Every microlitre that a pipette draws is displaced by this piston. Heights are from the underside of its seal's groove; mm.

- Seal: a fixed, greased O-ring, 3.8 bore and 1.5 cord, in a groove 6.6 across and 1.65 high. It is sized for a 4 mm piston.
- Above the seal: a guide bush, bore 4.2.
- Below it: an air bore, at least 4.3 across down to −25.8.
- A plastic head is moulded round the upper end. Its underside, which a spring pushes up, is at 50.15 at rest. It reaches 3 above that face and 2.5 below, and must not pull off.
- Travel: 19 down from rest, and 0.4 up. The seal must always be on the full diameter.
- 12.57 µL per mm of travel; seal drag about 1 N.
- Sample vapour, cleaning, steam at 121 °C.
- 50,000 a year.

The O-ring rubs on this surface at every stroke, so roundness and finish matter more than shape. Stainless 316 resists vapour and steam. The piston is turned from bar, then ground centreless and polished to 4 mm.

Its length is 58 mm. The top 4.2 mm lies in the head, and at rest the lower end reaches 6.1 mm below the seal's groove. Raised by 0.4 mm it is still 5.7 mm below, so the seal never meets the end. At the bottom of the stroke it stands at −25.1 mm, just inside the wide part of the air bore.

Both ends have a 0.6 mm chamfer. This brings the lower end down to 2.8 mm, well under the O-ring's 3.8 mm bore, so it enters without cutting the rubber.

A groove 1 mm wide and 3.2 mm across lies 1.2 mm from the upper end. The head's plastic flows into it, so the spring can pull the piston up against the seal's drag.

CAD program (CadQuery, mm):

```python
"""Piston, upright, with its lower end at z = 0; at rest that end is 6.15 below the underside of the seal's groove."""

import cadquery as cq

PISTON_D = 4
PISTON_L = 58
PISTON_CHAMFER = 0.6
KEEPER_D, KEEPER_L, KEEPER_FROM_END = 3.2, 1, 1.2  # groove in the piston that its head is moulded into

piston = (
    cq.Workplane("XY")
    .circle(PISTON_D / 2)
    .extrude(PISTON_L)
    .faces("<Z or >Z")
    .edges()
    .chamfer(PISTON_CHAMFER)
)
keeper = (
    cq.Workplane("XY")
    .workplane(offset=PISTON_L - KEEPER_FROM_END)
    .circle(PISTON_D)
    .circle(KEEPER_D / 2)
    .extrude(-KEEPER_L)
)

result = piston.cut(keeper)
```
